Shaft of a 1.5 kW servo motor, 3000 rpm at most. Stations are from the motor's mounting face, positive toward the driven machine.

- Clamping coupling: 24 h6, tip at 55, 50 mm usable.
- An optional lip seal runs on 25 mm diameter, from -5.3 to 1.7.
- Front bearing: bore 30, from -8.3 to -24.3; its inner ring is 40 outside.
- Two rotor cores, ground bore 32, pressed on from the rear, from -26 to -78. Key 10 x 8 x 50, centred at -52, 5 mm deep in the shaft.
- Rear bearing: bore 20, from -91 to -105, then a circlip in a 19 x 1.3 groove.
- Encoder hub: 1:5 taper, 11 mm at -107.8, 8 mm long, no play; M4 screw on the axis.
- 980 N across the tip or 490 N along; 21.5 N m peak.
- 20,000 a year.

The diameters rise from both ends to a 37 mm collar between front bearing and cores, so every part goes on from its own end. The collar stays under the inner ring's 40 mm and can't rub the bearing's seal.

C45 bar is turned from both ends, the keyway is milled, the 25 mm step is induction-hardened, and then this step, the coupling seat, bearing seats, core seat and taper are ground between centres. Each ground step ends in a relief 2 mm wide and 0.2 mm deep, where the wheel runs out.

Bending is worst at the coupling's relief, 23.6 mm across, and at the relief of the 25 mm step, 24.6 mm across: 32 × 980 × 52 / (π × 23.6³) = about 40 MPa in the first and 32 × 980 × 62.3 / (π × 24.6³) = about 42 MPa in the second, little for C45.

Behind the cores a 26 mm waist ends at -91 as the rear bearing's shoulder. The taper centres the hub without play, and the M4 thread in its end is 11 mm deep. A soft, turned step doesn't suit the optional lip seal: feed marks can pump oil past the lip, and the lip wears a groove. So the 25 mm step is induction-hardened to at least 45 HRC and plunge-ground from 3 to -5.3, without lead, to Ra 0.2 to 0.8 µm. Its relief lies behind the seal, from -5.3 to -7.3, where the 30 mm journal starts, 1 mm ahead of the bearing. Every shaft is made so, and any motor can take the seal. The seal's life on it is still to be tested.

The model, in FreeCAD:

```python
"""Shaft."""

import math
import FreeCAD as App
import Part
from FreeCAD import Vector

K5 = 0.006  # shaft in a bearing
CORE_GRIP = 0.035  # shaft in a rotor core, both ground
LEAD = 0.5  # lead-in chamfer
WASHER_Z = -6.3  # seat of the wave washer
FRONT_BEARING = (30, 62, 16, 40)  # 6206
REAR_BEARING = (20, 47, 14, 28.6)  # 6204
WAVE = (61.6, 52.3, 0.7, 2)  # outside, inside, sheet, working height
FRONT_BEARING_Z = WASHER_Z - WAVE[3] - FRONT_BEARING[2]  # its rear face
REAR_BEARING_Z = -105  # its rear face
RETAINER_Z = REAR_BEARING_Z + REAR_BEARING[2]
CLIP = (19, 1.2, 1.3)  # DIN 471 20 x 1.2: groove diameter, ring, groove width
CORE_L = 26
CORE_BORE = 32
CORE_Z = -26  # front face
KEY = (10, 8, 50)  # DIN 6885 A; it fills the keyway of both cores
KEY_DEPTH = 5
SHAFT_D = 24
SHAFT_L = 55
H6_PLAY = 0.006
TIP_CHAMFER = 0.8
SHOULDER_D = 25  # the lip seal's step: induction-hardened to at least 45 HRC, plunge-ground without lead to Ra 0.2 to 0.8
SHOULDER_Z = 3
JOURNAL_Z = -7.3  # keeps the step's relief behind the seal, which ends at -5.3
COLLAR_D = 37
WAIST_D = 26
TAIL_D = 11  # at its root
TAIL_TAPER = 5  # 1:5, which centres the encoder's hub without play
TAIL_Z = -107.8
TAIL_L = 8
TAIL_THREAD = 11  # M4
RELIEF = (2, 0.2)  # width and depth at each ground shoulder
PITCH = {2.5: 0.45, 3: 0.5, 4: 0.7, 6: 1}


def lean(depth, angle):
    return depth * math.tan(math.radians(angle))


def drilled_depth(d, thread):
    """Full-diameter depth of the tap drill under a blind thread."""
    return thread + 1.6 * PITCH[d]


def half_section(points):
    """The outline (radius, z) of a round feature."""
    corners = [Vector(r, 0, z) for r, z in points]
    return Part.Face(Part.makePolygon(corners + corners[:1]))


def boss(d, height, draft):
    """A tapered boss or core pin from z = 0, upward or downward, d across at its root."""
    tip = d / 2 - lean(abs(height), draft)
    return Part.makeCone(d / 2, tip, abs(height), Vector(0, 0, 0), Vector(0, 0, math.copysign(1, height)))


def tapped_hole(d, thread):
    """A blind thread downward from z = 0, with its tap drill and the drill's point."""
    core, depth = (d - PITCH[d]) / 2, drilled_depth(d, thread)
    section = half_section([(0, 0), (d / 2, 0), (d / 2, -thread), (core, -thread), (core, -depth), (0, -depth - lean(core, 20))])
    return section.revolve(Vector(0, 0, 0), Vector(0, 0, 1), 360)


CORE_END = CORE_Z - 2 * CORE_L
TAIL_END = TAIL_Z - TAIL_L
CLIP_Z = REAR_BEARING_Z - CLIP[2]
CENTRE_HOLE = (4.25, 60)  # DIN 332 A2 without its pilot
TAIL_CENTRE = 6.7  # DIN 332 D M4 without its counterbore
SHAFT_FRONT = [(SHAFT_D - H6_PLAY, SHAFT_L, SHOULDER_Z, True), (SHOULDER_D, SHOULDER_Z, JOURNAL_Z, True), (FRONT_BEARING[0] + K5, JOURNAL_Z, FRONT_BEARING_Z, True)]
SHAFT_REAR = [(REAR_BEARING[0] + K5, TAIL_Z, RETAINER_Z, True), (WAIST_D, RETAINER_Z, CORE_END, False), (CORE_BORE + CORE_GRIP, CORE_END, CORE_Z, True)]


def tail_radius(z):
    return (TAIL_D - (TAIL_Z - z) / TAIL_TAPER) / 2


TAIL_RELIEF = TAIL_Z - RELIEF[0]
TAIL_CONE = [(tail_radius(TAIL_END + 0.3), TAIL_END + 0.3), (tail_radius(TAIL_RELIEF), TAIL_RELIEF)]  # ground
TAIL_NECK = TAIL_CONE[1][0] - RELIEF[1]
TAIL = [(TAIL_CONE[0][0] - 0.3, TAIL_END), *TAIL_CONE, (TAIL_NECK, TAIL_RELIEF), (TAIL_NECK, TAIL_Z)]


def step_lead(k, d, first_chamfer):
    return first_chamfer if k == 0 else 0.3 if d == SHOULDER_D else LEAD


def shaft_contour(steps, first_chamfer):
    """From an end of the shaft to its collar: each step with a lead-in, each ground one with a relief at its shoulder."""
    points = []
    for k, (d, start, end, ground) in enumerate(steps):
        way, lead = math.copysign(1, end - start), step_lead(k, d, first_chamfer)
        points += [(d / 2 - lead, start), (d / 2, start + way * lead)]
        relief = end - way * RELIEF[0]
        points += [(d / 2, relief), (d / 2 - RELIEF[1], relief), (d / 2 - RELIEF[1], end)] if ground else [(d / 2, end)]
    return points + [(COLLAR_D / 2, steps[-1][2])]


centre = CENTRE_HOLE[0] / 2
tip = [(0, SHAFT_L - centre / lean(1, CENTRE_HOLE[1] / 2)), (centre, SHAFT_L)]
section = half_section([*tip, *shaft_contour(SHAFT_FRONT, TIP_CHAMFER), *shaft_contour(SHAFT_REAR, LEAD)[::-1], *TAIL[::-1], (0, TAIL_END)])
shaft = section.revolve(Vector(0, 0, 0), Vector(0, 0, 1), 360)

groove = Part.makeCylinder(REAR_BEARING[0], CLIP[2], Vector(0, 0, CLIP_Z))
groove = groove.cut(Part.makeCylinder(CLIP[0] / 2, CLIP[2], Vector(0, 0, CLIP_Z)))
shaft = shaft.cut(groove)

key_x = CORE_BORE / 2 - KEY_DEPTH
key_r = KEY[0] / 2
key_low = CORE_Z - CORE_L - KEY[2] / 2 + key_r
key_high = CORE_Z - CORE_L + KEY[2] / 2 - key_r
a = Vector(key_x, -key_r, key_low)
b = Vector(key_x, key_r, key_low)
c = Vector(key_x, key_r, key_high)
d = Vector(key_x, -key_r, key_high)
slot = Part.Wire([
    Part.Arc(a, Vector(key_x, 0, key_low - key_r), b).toShape(),
    Part.LineSegment(b, c).toShape(),
    Part.Arc(c, Vector(key_x, 0, key_high + key_r), d).toShape(),
    Part.LineSegment(d, a).toShape(),
])
shaft = shaft.cut(Part.Face(slot).extrude(Vector(KEY[1], 0, 0)))

tail_end = App.Placement(Vector(0, 0, TAIL_END), App.Rotation(Vector(1, 0, 0), 180))
for hole in (tapped_hole(4, TAIL_THREAD), boss(TAIL_CENTRE, -TAIL_CENTRE / 2, CENTRE_HOLE[1] / 2)):
    shaft = shaft.cut(hole.transformed(tail_end.toMatrix()))

result = shaft
Part.show(result)
```
